- Cross bar of a yoke that carries a machine's whole 90 kg working head on one horizontal spindle.
- Datum: the spindle's axis. The spindle has a 28 mm stub, welded into the bar, with a 46 mm collar against its face.
- Two upright ears take the bar's ends. Their inner faces stand 78.5 mm to each side of the datum.
- Two round pegs of 20 mm, which limit the head's swing, are welded in 57 mm to each side, level with the spindle.
- Worst load: 750 N m about the vertical through the datum, when one end of the head catches.
- Fresh concrete and hosing.
- Quantity: 300 a year.

The 750 N m tries to bend the bar flat-wise, half of it toward each ear, so thickness counts most. I take 15 mm plate, 60 mm high and 157 long, to fit between the ears.

The weakest section is through the middle hole. Counting nothing for the stub welded into it, 375 N m acts on (60 − 28.4) × 15² / 6 = 1,185 mm³, which is 316 MPa. S355 holds that; S235 would yield. At the peg holes the bending has fallen to about 100 N m, or 70 MPa.

The holes are 28.4 and 20.4 mm, 0.4 over the stub and pegs, so all three drop in and are welded in one jig. The laser cuts outline and holes together, which keeps the pegs in line with the spindle. Nothing is machined afterwards. The bar is powder coated with the yoke.

The model, in OpenSCAD:

```openscad
// Yoke bar. Carries the whole head on its spindle, and 750 N m when an end of the head catches.
//
// Drawn lying flat: z is the spindle's axis, and y points up in the machine.

$fn = 96;

SIDES = [-1, 1];
BOOM_FORK_GAP = 157;
YOKE_H = 60;
YOKE_T = 15;
SPINDLE_STUB = 28;
ROLL_STOP_X = 57;
ROLL_STOP_D = 20;

linear_extrude(YOKE_T)
    difference() {
        square([BOOM_FORK_GAP, YOKE_H], center = true);
        circle(d = SPINDLE_STUB + 0.4);
        for (s = SIDES)
            translate([s * ROLL_STOP_X, 0])
                circle(d = ROLL_STOP_D + 0.4);
    }
```
